- Job: hold the upper beam of a welded kitchen machine frame above its lower sill. The beam carries a moving column.
- Sill and beam are square stainless tubes, 40 mm wide, one straight above the other. The gap between them is 116.5 mm.
- Design load: 1,000 N straight down on one post.
- At one of the two places a 3 mm sensor lead crosses the post from front to back, 45 mm above the sill. Its grommets fit 10 mm holes.
- At that place a 10 mm support peg is also welded to the side face, 73 mm above the sill.
- Hot fat and wet cleaning every day; no pockets that hold dirt at the joints.
- 300 a year.

A post as wide as the sill and beam gives flush faces that are easy to weld and wipe, so I take 40 x 40 x 3 mm tube in stainless 304. It is sawn square to 116.5 mm, which fills the gap, and welded round both ends.

Strength is no issue. At the cross hole about 370 mm² of metal is left, and 1,000 / 370 = 2.7 MPa. The 3 mm wall gives the welds and the peg something to hold.

A 10 mm hole goes through the front and rear walls, 45 mm above the lower end, for the lead's grommets. Only one place needs it. I drill both posts alike in one jig, so they can't be mixed up in welding; the other hole carries no lead and is plugged.

Left open, that unused hole would miss the need for no dirt pockets. It goes through both walls, and the sill shuts the tube below it, so fat and wash water would run in and stand up to 40 mm deep. I therefore shut both openings with blind silicone plugs for 10 mm holes in a 3 mm wall. They go in after welding, once the post is rinsed and dry inside.

The other post would fill the same way through loose grommets: a 6 mm bore leaves 1.5 mm open all round the 3 mm lead. I ask the grommets' designer for silicone ones with a 2.5 mm bore, which grip the lead and fit the same 10 mm holes. Plugs and grommets are pieces of their own, so the model below shows the bare holes.

The part in CadQuery (millimetres):

```python
"""Left post."""

import cadquery as cq

TUBE = 40
TUBE_WALL = 3
TUBE_R = 4
SILL_Z = 25
BEAM_TOP = 221.5
SILL_TOP = SILL_Z + TUBE

POST_WAY_Z = 45


def tube(length, wall=TUBE_WALL, w=TUBE, h=TUBE, r=TUBE_R):
    outer = cq.Workplane("XY").rect(w, h).extrude(length).edges("|Z").fillet(r)
    bore = (
        cq.Workplane("XY")
        .rect(w - 2 * wall, h - 2 * wall)
        .extrude(length)
        .edges("|Z")
        .fillet(r - wall)
    )
    return outer.cut(bore)


def make_left_post():
    """Its cross hole takes the lead's two grommets, or two blind plugs where no lead passes."""
    post = tube(BEAM_TOP - TUBE - SILL_TOP)
    way = (
        cq.Workplane("XZ", origin=(0, 0, POST_WAY_Z))
        .circle(10 / 2)
        .extrude(TUBE, both=True)
    )
    return post.cut(way)


result = make_left_post()
```
